An FPV camera 19 mm wide hangs between two side plates whose inner faces are 46 mm apart. This part fills the space on one side, and is swapped when a workshop fits a camera of another width.

Take the camera's tilt axis as datum. On it, the side plate has a 7 mm hole through its 5 mm thickness. A second hole, 3.2 mm, lies 9 mm below. The camera has an M2 thread in its flank, on the axis, and comes with M2 x 5 screws. These must reach it from outside and clamp hard enough to hold the tilt.

Loads are only the camera's weight and rotor vibration, but the part must not turn in its plate. Storage reaches 60 °C. Two go in each craft, 600 a year, in widths that will change.

Changing widths rule out a mould, so it is printed, in PETG for the 60 °C. The body is 13.35 mm long. Two of them leave 19.3 mm for a 19 mm camera, and the M2 screws draw out that last play and grip the tilt.

A 6.8 mm spigot, 3 mm long, enters the plate's 7 mm hole. One thread-forming screw goes through the lower hole into a 2.3 mm pilot, 11 mm deep. Spigot and screw together stop the part from turning. The outline is simply a 9 mm wide slot shape round the two axes.

An M2 x 5 screw can't span 16 mm, so a 4.4 mm bore lets its head down to a 2 mm floor, and 3 mm of thread reaches the camera. The part prints on its camera face. Both bores then open upward and it needs no supports.

CAD program (build123d, mm):

```python
"""Camera cheek. Stands on the face that meets the camera.

The origin lies on the camera's tilt axis, and +y points down in the craft.
"""

from build123d import *

M2_CLEAR = 2.2
PILOT = 2.3  # in the prints, for the 2.9 x 13 thread-forming screws
PILOT_DEPTH = 11
CAMERA = 19.3  # between the cheeks, for 19 x 19 cameras; their two M2 side screws draw the cheeks shut and hold the tilt
CAGE = 46  # between the side plates
CHEEK_D = 9  # the cheeks are printed inserts, changed for other cameras by one screw each
CHEEK_REACH = (CAGE - CAMERA) / 2
CHEEK_SEAT = 7
CHEEK_SPIGOT = (CHEEK_SEAT - 0.2, 3)  # diameter, length: with the screw beside it, it keeps the cheek from turning
CHEEK_SCREW = 9  # under the camera's axis
CHEEK_BORE = 4.4  # lets the head of the camera's own M2 x 5 screw down to the floor
CHEEK_FLOOR = 2
CHEEK_LEAD = 0.4

with BuildPart() as cheek:
    with BuildSketch(), Locations((0, CHEEK_SCREW / 2)):
        SlotCenterToCenter(CHEEK_SCREW, CHEEK_D, rotation=90)
    extrude(amount=CHEEK_REACH)
    with BuildSketch(Plane.XY.offset(CHEEK_REACH)):
        Circle(CHEEK_SPIGOT[0] / 2)
    extrude(amount=CHEEK_SPIGOT[1])
    rims = cheek.edges().group_by(Axis.Z)
    chamfer(rims[0] + rims[-1], CHEEK_LEAD)
    length = CHEEK_REACH + CHEEK_SPIGOT[1]
    with Locations((0, 0, length)):
        CounterBoreHole(M2_CLEAR / 2, CHEEK_BORE / 2, length - CHEEK_FLOOR)
    with Locations((0, CHEEK_SCREW, CHEEK_REACH)):
        Hole(PILOT / 2, PILOT_DEPTH)

result = cheek.part
```
